- Holds a pair of angular contact bearings in an aluminium plate against a screw's thrust, 3.9 kN towards this part.
- Datum: outer face of the bearings, z 0, on the screw's axis; z points away from the plate.
- Bearings: 32 mm outside; only the outer ring, beyond 27 mm diameter, may be touched. They stand 3 mm proud of the plate, whose face is at z −3.
- Plate threads: four M4 on a 40 mm circle, at 45°.
- A turning spacer, 17 mm across, passes through the middle; a locknut 24 mm across turns above z 8.
- Room around: a bore of 49 mm.
- Inside a housing, closed but for a 10 mm hole. 400 a year.

The retainer has to press on the rings and nothing else. Its cup is 2.5 mm deep while the bearings stand 3 mm out, so a 0.5 mm gap stays at the plate and all the screws' clamping force reaches the rings.

The locknut leaves less than 8 mm of height, so I use C45, about three times as stiff as aluminium, with a 6 mm floor. That keeps 2 mm under the turning nut. The 27 mm bore clears the inner rings and the spacer.

Thrust of 3.9 kN is 975 N for each M4, or at most 975 / 8.78 = 111 MPa on top of its preload.

The outside is 48 mm, inside the 49 mm bore, with 1.75 mm of metal outside the 4.5 mm screw holes. Cup, floor and bore are turned in one chucking, so the pressing face runs true; the holes are drilled in a jig. Tumbling and blackening finish it.

CAD program (build123d, mm):

```python
"""Bearing retainer. A cup whose floor, z = 0, presses the outer rings on their shoulder; its rim stays RETAINER_GAP clear of the plate."""

from math import cos, radians, sin
from build123d import *

CLEAR = {3: 3.4, 4: 4.5, 5: 5.5, 6: 6.6, 8: 9.0}
LEAD_IN = 0.5
PLATE_T = 22
PILOT_DEPTH = 2
FIXED_D = 32
FIXED_W = 10
FIXED_SHOULDER = 3
SHOULDER_D = 27
RETAINER_D = 48
RETAINER_T = 6
RETAINER_GAP = 0.5
RETAINER_PCD = 40
RETAINER_CUP = FIXED_SHOULDER + 2 * FIXED_W + PILOT_DEPTH - PLATE_T - RETAINER_GAP
SLIP = 0.06  # a pilot's play
DOWN = (Align.CENTER, Align.CENTER, Align.MAX)


def diagonal(pcd):
    """Four places on a circle, at 45 degrees."""
    return [(pcd / 2 * cos(radians(a)), pcd / 2 * sin(radians(a))) for a in (45, 135, 225, 315)]


def blind(d, depth):
    Cylinder(d / 2, depth, align=DOWN, mode=Mode.SUBTRACT)


def outline(corners):
    """A face from (x, y) or (x, y, radius) corners."""
    with BuildSketch() as sketch:
        Polygon(*[c[:2] for c in corners], align=None)
        for radius in sorted({c[2] for c in corners if len(c) > 2}):
            spots = [Vector(c[:2]) for c in corners if c[2:] == (radius,)]
            fillet([v for v in sketch.vertices() if any((Vector(v) - s).length < 1e-6 for s in spots)], radius)
    return sketch.sketch


def turned(corners):
    """Revolves (radius, z) corners about z."""
    revolve(Plane.XZ * outline(corners), Axis.Z)


bore, cup, rim = SHOULDER_D / 2, (FIXED_D + SLIP) / 2, RETAINER_D / 2
with BuildPart() as retainer:
    turned([(bore, 0), (cup, 0), (cup, 0.3 - RETAINER_CUP), (cup + 0.3, -RETAINER_CUP), (rim - LEAD_IN, -RETAINER_CUP),
            (rim, LEAD_IN - RETAINER_CUP), (rim, RETAINER_T - LEAD_IN), (rim - LEAD_IN, RETAINER_T), (bore, RETAINER_T)])
    with Locations((0, 0, RETAINER_T)), Locations(diagonal(RETAINER_PCD)):
        blind(CLEAR[4], RETAINER_T + RETAINER_CUP)

result = retainer.part
```
